A toy's drive must slip when a child holds its wheels. A gear runs loose on the axle, and a spring presses it against this part, which turns with the axle.

Datum: the gear's flat face, on the axle's axis; mm.
- Gear: six V-shaped teeth stand 0.6 out of that face, from radius 3 to 6. They are 1.4 wide at the foot, with 45° flanks.
- Spring: 7.4 N, more as the teeth climb.
- Slip: at about 55 mN·m, either way round, and often.
- Axle: seat 3.5 across, with a knurl that stands 0.2 over it, from 0.4 to 4.6 behind the face; there a flange 6 across stops the part. It goes on from the gear's side.
- Room: a 4 mm post of the housing stands 11.8 from the axis.
- Greased, indoors. 60,000 a year.

Slipping means plastic teeth climbing over plastic teeth, so I choose acetal, which slides well and wears little. Injection moulding gives the recesses and the bore in one step.

Six V-shaped recesses, 0.03 mm larger than the gear's teeth, lie in the front face. With 45° flanks and friction of about 0.2, 7.4 N at 4.5 mm radius gives 7.4 x 4.5 x 1.5 = 50 mN·m. It rises a little as the spring is pushed back, which meets the 55. The flanks are alike, so it slips the same both ways.

The disc is 14 mm across, which leaves a closed rim of about 0.9 mm round the recesses, and stays well clear of the housing's post. It is 2.2 mm thick, with about 1.6 left under each recess.

A hub 7 mm across carries on to the flange and uses the whole seat. Its bore is 3.47 mm, so it presses onto the knurl with about 1.7 mm of wall round it. A lead-in at the flange end starts it straight.

CAD program (CadQuery, mm):

```python
"""Clutch disc."""

import cadquery as cq

KNURL_FIT = 0.03
DISC_SEAT_D = 3.5
DOG, DOGS = (3, 6, 0.7), 6  # clutch teeth: from, to, height to a sharp ridge, which is cut off 0.1 lower
CLUTCH_L = 4.6


def dogs(z, more=0.0):
    """The clutch's ring of V-shaped teeth on the face at z."""
    half, ridge = DOG[2] + more + 0.2, z + DOG[2] + more - 0.1
    tooth = (
        cq.Workplane("YZ", origin=(DOG[0] - 2 * more, 0, 0))
        .polyline([(-half, z - 0.2), (half, z - 0.2), (0.1, ridge), (-0.1, ridge)])
        .close()
        .extrude(DOG[1] - DOG[0] + 4 * more)
    )
    return [tooth.rotate((0, 0, 0), (0, 0, 1), 360 * k / DOGS) for k in range(DOGS)]


disc = (
    cq.Workplane("XZ")
    .polyline([(0, 0), (7, 0), (6.95, 2.2), (3.5, 2.2), (3.4, CLUTCH_L), (0, CLUTCH_L)])
    .close()
    .revolve(360, (0, 0), (0, 1))
)

# A bore along z with a lead-in at its base.
disc = (
    disc.faces(">Z")
    .workplane(origin=(0, 0, CLUTCH_L))
    .hole(DISC_SEAT_D - KNURL_FIT)
    .faces(">Z")
    .edges(cq.selectors.RadiusNthSelector(0))
    .chamfer(0.25)
)

for tooth in dogs(0, 0.03):
    disc = disc.cut(tooth)

result = disc
```
